- Holds up a sheet-steel guard that keeps people at a welding fixture off the path of a travelling robot.
- Datum: floor level, and the back face of the guard sheet.
- Below: a steel foot plate, 80 mm along the guard, 200 mm across it and 12 mm thick, anchored to the floor.
- In front: the flat sheet, from 195 to 1,195 mm above the floor, fixed to the leg over its height.
- Nothing may stand above the sheet's top edge.
- Load: 1 kN pushed square to the sheet at its top edge, at the leg, as when a person falls against it.
- Indoors, with weld spatter and fork-lift traffic nearby.
- 360 needed each year.

The push bends the leg across the guard, so the tube's deep side goes that way. A 50 × 30 × 4 mm section has a modulus of about 6,100 mm³. With 1 kN at 1,183 mm above the foot plate, the stress is 194 MPa, against 355 for S355. A 30 × 30 × 4 tube would reach about 446 MPa and fold.

The 30 mm side runs along the sheet and gives it a flat face to be welded to. The length of 1,183 mm, standing on a 12 mm plate, brings the top level with the sheet at 1,195 mm, so nothing sticks up to catch a sleeve or sling. Both ends are sawn square, and no holes are needed because foot and sheet are welded on.

The part in CadQuery (millimetres):

```python
"""Guard leg, drawn lying along X with its middle at the origin: Y runs across the guard and Z along it. Either end may stand on the foot plate."""

import cadquery as cq

GUARD_Z = 195
GUARD_PANEL = (2300, 1000)
GUARD_TUBE = 30
GUARD_WALL = 4
GUARD_LEG_DEPTH = 50  # across the fence
GUARD_FOOT_T = 12


def tube_section(width, height, wall):
    """Hollow section to EN 10219, across X."""
    outer = cq.Sketch().rect(width, height).vertices().fillet(2 * wall).reset()
    inner = cq.Sketch().rect(width - 2 * wall, height - 2 * wall).vertices().fillet(wall).reset()
    return outer.face(inner, mode="s")


GUARD_LEG_L = GUARD_Z + GUARD_PANEL[1] - GUARD_FOOT_T
width = GUARD_LEG_DEPTH
height = GUARD_TUBE
wall = GUARD_WALL
length = GUARD_LEG_L

result = (
    cq.Workplane("YZ")
    .placeSketch(tube_section(width, height, wall))
    .extrude(length / 2, both=True)
)
```
